- Lets coloured light out of a quadcopter's flank and hides the lamps behind it.
- Datum: craft centre on the ground, y outward through the window, z up; mm.
- The window lies in a concave face of radius 23.3 about an upright axis at y 38.47. It spans 33.5° each way, from z 17 to 20.3.
- Past each end of the window, the frame leaves a slot between 1.39 and 2.5 behind that face. The slot runs on to 37° and has a floor at z 18.15, on the lower shell.
- Three lamps at x -5.5, 0 and 5.5; their fronts are at y 12.95.
- No load but handling and landing shocks. It must not fall out or rattle loose once the shells are closed.
- 200,000 a year, two to a craft.

Separate lamps must read as one band, so the material is diffusing polycarbonate, injection moulded. The front wall follows the concave face, 0.03 mm behind it, and is 1.0 to 1.05 mm thick. That leaves 1.1 mm between the lamps and the middle of the lens, and more toward its ends, for the light to spread. It is too little for three lamps 5.5 mm apart: midway between two, the lens gets under a tenth of the direct light that it gets in front of one, so they would show as three spots. The strip's designer is therefore asked for six lamps 2.2 mm apart, from x -5.5 to 5.5, with their fronts still at y 12.95. Each runs at half the power, so the strip still takes 0.15 W. Midway between two, each lamp is 1.1 mm to the side and 1.1 mm back, which leaves a quarter of its direct light; the two together give about half. The lens scatters light sideways by about its own thickness, 1 mm, and that evens out most of what is left. The lamps then read as one band, which fades past the outer two. The lens needs no other shape for them.

The shells trap the lens, so it needs no screw or glue. Each end steps back into a tab 1.0 mm thick, from 1.4 to 2.4 mm behind the face, which reaches 36.8° into the slot. The frame's wall stops it moving outward, the block behind stops it moving inward, and the lower shell carries it from below.

The top ends at z 20.25, 0.05 mm under the frame. The mould opens up and down, and upright sides would scrape along it for up to 3.25 mm. So the front wall, its ends, the tabs and the steps to them all taper upward by 0.6°. That is 0.034 mm over the wall's height, and takes 0.02 mm off each side of a tab at its top. Below the tabs, only the mould's lower half can reach the back of the wall, so the lowest 1.15 mm of that back tapers downward instead. The lens is symmetrical end to end, so one moulding serves both flanks.

The model, in CadQuery:

```python
"""Side lens."""

import math
import cadquery as cq

WALL = 1.0
PLAY = 0.1
DRAFT = 0.6
BAND_LOW, BAND_HIGH = 17, 21.3
DECK_UNDER = BAND_HIGH - WALL
ARM_HALF = 3.9
SIDE_RADIUS = 23.3
SIDE_CENTRE = (SIDE_RADIUS + ARM_HALF) * math.sqrt(2)
ARM_INSET = 1.15  # the inner side of the frame's wall at its foot, behind the face
COVER_INSET = ARM_INSET + 0.25  # the front of the tabs, behind the face
WINDOW_ANGLE = 33.5
WING = 1.15


def polar(radius, angle):
    return radius * math.cos(math.radians(angle)), radius * math.sin(math.radians(angle))


def side_plan(side, inner, outer, angle, z, inset=0.0):
    """The plan of a side window's piece at one height, moved inward by inset on every side."""
    arcs = []
    for radius in (SIDE_RADIUS + inner + inset, SIDE_RADIUS + outer - inset):
        end = angle - math.degrees(inset / radius)
        arcs.append([polar(radius, turn - 90 * side) for turn in (-end, 0, end)])
    near, far = arcs
    return (
        cq.Workplane("XY", origin=(0, side * SIDE_CENTRE, z))
        .moveTo(*near[0])
        .threePointArc(near[1], near[2])
        .lineTo(*far[2])
        .threePointArc(far[1], far[0])
        .close()
        .val()
    )


def side_window(side, inner, outer, low, high, angle=WINDOW_ANGLE, draft=DRAFT):
    """A piece of the concave arc between a front and a rear arm, with these sizes at its foot, from inner to outer behind its face."""
    inset = (high - low) * math.tan(math.radians(draft))
    foot = side_plan(side, inner, outer, angle, low)
    head = side_plan(side, inner, outer, angle, high, inset)
    return cq.Workplane(obj=cq.Solid.makeLoft([foot, head], True))


tab, top = COVER_INSET, DECK_UNDER - PLAY / 2

# End tabs lie on the lower shell, between the frame's wall and the block behind
lens = (
    side_window(1, tab, tab + WALL, BAND_LOW + WING, top, WINDOW_ANGLE + 3.3)
    .union(side_window(1, WALL / 2, tab + 0.1, BAND_LOW + WING, top, WINDOW_ANGLE - 0.4))
    .cut(side_window(1, 0, 4, BAND_LOW, DECK_UNDER, WINDOW_ANGLE - 3, -DRAFT))
    .union(side_window(1, 0.03, 0.1 + WALL, BAND_LOW, top, WINDOW_ANGLE - 0.15))
)
# Below the tabs the mould's lower half forms the wall's back, so there it tapers downward
lens = lens.cut(side_window(1, 0.05 + WALL, 4, BAND_LOW, BAND_LOW + WING))

result = lens
```
